At the top of a 50 mm cylinder we need one piece that guides the piston rod, centres the closing spring and carries the upper stop. Zero is the cylinder's end wall; depths run down from it. Above the wall is a 22 mm seat whose lip seal begins 2.5 mm up, and it must not drop out. The 14 mm rod runs in a plain bush, 14 x 16 x 10. The spring is 39 mm outside and 32.2 inside, and pushes up with 230 to 340 N. A rubber disc, 29 x 4 mm with a 16 mm hole, must offer its face at depth 28.5, where a 25 mm piston hub hits it; the hub may press with 1.2 kN. Around the hub the piston is hollow to 40 mm. Air enters through the cylinder wall at depth 25. 500 a year, assembled by hand from below.

The spring already pushes upward, so it can hold this piece in place and no screws are needed. It presses on a flange 49.7 mm wide and 1.2 mm thick, which lies flat on the end wall.

Above the flange a pilot, 21.95 mm wide and 2 mm long, enters the seal's seat. It centres the guide on the rod and keeps the seal from dropping. The bush is pressed in from this end, as near the seal as it can be.

The body below is 31.5 mm in diameter, which centres the spring with 0.35 mm all round and leaves the air free room. It ends at depth 29.5 in a recess with a 26 mm mouth and an undercut behind a 0.9 mm lip. The rubber buttons in there without glue, and the hub reaches it through the mouth. Every feature is round, so the guide is turned from aluminium bar and anodised.

The part in CadQuery (millimetres):

```python
"""Spring guide. Centres the spring, keeps the rod seal in its seat and carries the rod bush and the upper buffer.

z = 0 is the guide's lower end and z points up; the cylinder's end wall, the brief's zero, is at z = 29.5."""

import cadquery as cq

EDGE = 0.5  # chamfer on outside edges
BREAK = 0.3  # broken edges of the pilot's end and the recess's mouth
LEAD = 0.4  # lead-in of the bush's seat
STROKE = 34
OVERTRAVEL = 3
BORE_TOP = 100
RING_Z = 3
RING_T = 2
ROD_PASSAGE = 14.5
ROD_SEAL_D = 22
ROD_BUSH_D, ROD_BUSH_L = 16, 10  # ISO 3547
BUFFER_D = 29
BUFFER_T = 4
BUFFER_RECESS, BUFFER_MOUTH, BUFFER_LIP = 5, 26, 0.9
CAP_FLOOR = 4
CAP_Z = RING_Z + RING_T
PISTON_H = 26.5
BUFFER_Z = CAP_Z + CAP_FLOOR - BUFFER_RECESS
PISTON_Z = BUFFER_Z + BUFFER_T + OVERTRAVEL
ROD_Z = PISTON_Z + PISTON_H
GUIDE_FLANGE_D, GUIDE_FLANGE_T, GUIDE_D = 49.7, 1.2, 31.5
GUIDE_PILOT_D, GUIDE_PILOT_L = ROD_SEAL_D - 0.05, 2  # centres the guide in the rod seal's seat
GUIDE_Z = ROD_Z + STROKE + BUFFER_T - BUFFER_RECESS
GUIDE_H = BORE_TOP - GUIDE_Z


def section(*points):
    """Half section of a round piece, from (diameter, z) points."""
    return cq.Workplane("XZ").polyline([(d / 2, z) for d, z in points]).close()


top = GUIDE_H + GUIDE_PILOT_L
guide = section(
    # outside
    (GUIDE_D - 2 * EDGE, 0), (GUIDE_D, EDGE), (GUIDE_D, GUIDE_H - GUIDE_FLANGE_T),
    (GUIDE_FLANGE_D, GUIDE_H - GUIDE_FLANGE_T), (GUIDE_FLANGE_D, GUIDE_H - EDGE), (GUIDE_FLANGE_D - 2 * EDGE, GUIDE_H),
    (GUIDE_PILOT_D, GUIDE_H), (GUIDE_PILOT_D, top - BREAK), (GUIDE_PILOT_D - 2 * BREAK, top),
    # seat of the rod bush, with a lead-in at its mouth
    (ROD_BUSH_D + 2 * LEAD, top), (ROD_BUSH_D, top - LEAD), (ROD_BUSH_D, top - ROD_BUSH_L),
    (ROD_PASSAGE, top - ROD_BUSH_L), (ROD_PASSAGE, BUFFER_RECESS),
    # seat of the buffer, undercut behind its lip
    (BUFFER_D, BUFFER_RECESS), (BUFFER_D, BUFFER_LIP), (BUFFER_MOUTH, BUFFER_LIP),
    (BUFFER_MOUTH, BREAK), (BUFFER_MOUTH + 2 * BREAK, 0),
).revolve(360, (0, 0, 0), (0, 1, 0))

result = guide
```
